- What it does: joins the two cheeks of a robot's wrist yoke, and carries the hand.
- Datum: the crossing of the wrist's axes. x points to the hand, y lies along the bend axis.
- Hand: round flange, 66 mm across, on x = 47. It has a 20.4 mm recess 3 deep, and M4 nuts at y ±20, z ±12.
- Cheeks: flat inner faces at y = ±30, each with two M3 clearance holes at x = 42.5, z ±6.5.
- The cheek at -y is driven. Its foot lies against this part at x = 38, from y = -30 to -14.5, and its M4 screws pass through to the hand's nuts at y = -20.
- Behind, the wrist's cage reaches x = 34 when the hand is fully bent. The forearm's outer plate then reaches x = 35.4 at z = 31.
- Load: 7 N m about y at peak.
- Dry indoor use, 20 a year.

Foot and hand flange fix the two faces, so the web is a disc 9 mm thick and 66 mm across, cut flat where the cheeks lie. It is printed in PA12. The cage passes 4 mm behind it, and the forearm's outer plate 2.3 mm from its chamfered rear edge.

A 20 mm spigot, 2.5 mm long, centres the hand, and four M4 screws hold it. Their rows are 24 mm apart. The torque comes in through the driven cheek's foot alone, which has one screw in each row, so 7 N m pulls one screw with 7 / 0.024 = 292 N, a small load for an M4. On the driven side the holes are plain, because the foot's screws go straight through: torque passes from foot to hand without depending on a thread in nylon. On the other side the heads are sunk 4.5 mm and stay clear of the cage.

The cheeks' M3 screws enter brass inserts in the flats. A 4 mm insert hole in the middle of the thickness leaves 2.5 mm of nylon on both sides. A 14 mm hole runs through the centre.

The part in CadQuery (millimetres):

```python
"""Yoke web. Joins the yoke's two cheeks and carries the hand's flange."""

import cadquery as cq

M4_CLEAR = 4.5
M4_HEAD = 7.8
INSERT_D = 4
INSERT_DEPTH = 7.5
LEAD_IN = 0.4
FLANGE_R, WEB_FROM, FLANGE_FROM, FLANGE_TO, SPIGOT_D = 33, 38, 47, 54, 20
FLANGE_SCREWS = [(y, z) for y in (-20, 20) for z in (-12, 12)]
YOKE_IN = 30
YOKE_SCREWS = [(42.5, -6.5), (42.5, 6.5)]
WEB_SEAT = 42.5
BOTH = (1, -1)

web = (
    cq.Workplane("YZ", origin=(WEB_FROM, 0, 0))
    .circle(FLANGE_R)
    .extrude(FLANGE_FROM - WEB_FROM)
    .faces("<X")
    .edges()
    .chamfer(2)
    .intersect(cq.Workplane().box(2 * FLANGE_TO, 2 * YOKE_IN, 2 * FLANGE_TO))
)

spigot = (
    cq.Workplane("YZ", origin=(FLANGE_FROM, 0, 0))
    .circle(SPIGOT_D / 2)
    .extrude(2.5)
    .faces(">X")
    .edges()
    .chamfer(LEAD_IN)
)

part = (
    web.union(spigot)
    .copyWorkplane(cq.Workplane("ZY", origin=(WEB_FROM, 0, 0)))
    .hole(SPIGOT_D - 6)
    .pushPoints([(z, y) for y, z in FLANGE_SCREWS[2:]])
    .cboreHole(M4_CLEAR, M4_HEAD, WEB_SEAT - WEB_FROM)
    .pushPoints([(z, y) for y, z in FLANGE_SCREWS[:2]])
    .hole(M4_CLEAR)
)

for s in BOTH:
    side = cq.Plane(origin=(0, s * YOKE_IN, 0), xDir=(1, 0, 0), normal=(0, s, 0))
    part = (
        part.copyWorkplane(cq.Workplane(side))
        .pushPoints(YOKE_SCREWS)
        .cskHole(INSERT_D, INSERT_D + 0.6, 90, depth=INSERT_DEPTH)
    )

result = part
```
